Each leg of the drone enters the body through an open notch, and rain and spray must not follow it. Design the cover for that notch.

The datum is where the leg's axis meets the body's flat underside; x points outward and z up. The leg's round metal socket measures 25.5 mm there and leans 16 degrees, its top inward. The notch is 27.3 mm wide and nearly round at its inner end, at x = −16.7. It runs out through the body's side wall, whose outer face stands at x = 11.4 at the underside and leans outward 2 degrees. At z = 12, where the top cover's rim begins, the notch is 29 mm wide. The rim is 2 mm thick, and its outer face stands at x = 14.8.

The cover goes on from below, before the strut is fitted. It carries no load and needs to stop splashes, not pressure. Yearly need: 40,000.

The notch is open on two faces, so the cover needs a floor and an upright lip. EPDM suits weather and stretches over the socket, and compression moulding forms the whole shape at once.

The floor is 2 mm thick and measures 37 × 34 mm. It overlaps the notch by about 3 mm at the inner end and along both sides. At the outboard end a 2 mm wall rises 12 mm to the top cover's rim. It wraps round the side opening, 30 mm wide inside against the notch's 29 mm. The wall begins at the body's side face, so the rest of the floor lies flat against the underside.

An upright wall would let rain in at its top. Its inner face would stand at x = 15, 0.2 mm outside the top cover's face, and it would end level with the rim, so the 30 mm long slit between them would catch water that runs down the cover. The outboard wall therefore leans inward by 3 mm over its height, and its top lies at x = 12 to 14, under the rim. Water drips off the rim 0.8 mm outside that top and runs down the wall's outer face. The wall clears the socket, which leans the same way, by 1.7 mm. It is soft enough to bend out of the mould past its lean.

The hole is 25 mm and leans with the socket. On 25.5 mm it stretches by 2 per cent. That light grip needs no clamp and is enough for a splash cover, but it wouldn't hold pressure.

The part in FreeCAD (millimetres):

```python
"""Leg boot. Stretched onto a yoke's socket, it covers the shell's notch from below and from the side."""

import FreeCAD as App
import Part
from FreeCAD import Vector
from math import cos, radians, sin, sqrt, tan

ARM_Z = 512
COVER_RIM = -30
SHELL_FLOOR = -42
SHELL_PLAN = [(46, -128, 4), (46, -120, 2.8), (69.5, -120, 6), (113.3, -76.2, 6), (113.3, 76.2, 6), (69.5, 120, 6), (46, 120, 2.8), (46, 127, 4)]
SKID_X = 232
SKID_CAP_D = 28
LEG_LEAN = 16
SKID_Z = SKID_CAP_D / 2
FITTING_D = 25


def rect(x0, x1, y0, y1, r, z=0):
    """A wire around the rectangle with rounded corners, at height z."""
    k = r * (1 - 1 / sqrt(2))

    def line(xa, ya, xb, yb):
        return Part.LineSegment(Vector(xa, ya, z), Vector(xb, yb, z)).toShape()

    def arc(xa, ya, xm, ym, xb, yb):
        return Part.Arc(Vector(xa, ya, z), Vector(xm, ym, z), Vector(xb, yb, z)).toShape()

    return Part.Wire([
        line(x0 + r, y0, x1 - r, y0),
        arc(x1 - r, y0, x1 - k, y0 + k, x1, y0 + r),
        line(x1, y0 + r, x1, y1 - r),
        arc(x1, y1 - r, x1 - k, y1 - k, x1 - r, y1),
        line(x1 - r, y1, x0 + r, y1),
        arc(x0 + r, y1, x0 + k, y1 - k, x0, y1 - r),
        line(x0, y1 - r, x0, y0 + r),
        arc(x0, y0 + r, x0 + k, y0 + k, x0 + r, y0),
    ])


NOTCH_X, LEG_NOTCH = SKID_X - (ARM_Z + SHELL_FLOOR - SKID_Z) * tan(radians(LEG_LEAN)), FITTING_D / 2 + 1.5
BOOT_T = 2
WALL_LEAN = 3  # brings the top of the outboard wall under the cover's rim

side, high = SHELL_PLAN[3][0] - NOTCH_X, COVER_RIM - SHELL_FLOOR
x0, x1, y1, r = -LEG_NOTCH - 6, LEG_NOTCH + 3, LEG_NOTCH + 3, 3


def leaning(by):
    """The plan moved inward, lofted up to the cover's rim."""
    a, b, c = x0 + by, x1 - by, y1 - by
    plan = rect(a, b, -c, c, r - by)
    top = rect(a - WALL_LEAN, b - WALL_LEAN, -c, c, r - by, high)
    return Part.makeLoft([plan, top], True, True)


floor = Part.Face(rect(x0, x1, -y1, y1, r, -BOOT_T)).extrude(Vector(0, 0, BOOT_T))
wall = leaning(0).cut(leaning(BOOT_T))
wall = wall.cut(Part.makeBox(side - 0.7 + 30, 60, high, Vector(-30, -30, 0)))

leg = Vector(-sin(radians(LEG_LEAN)), 0, cos(radians(LEG_LEAN)))
bore = Part.makeCylinder(FITTING_D / 2, 15, leg * -10, leg)

result = floor.fuse(wall).cut(bore).removeSplitter()
Part.show(result)
```
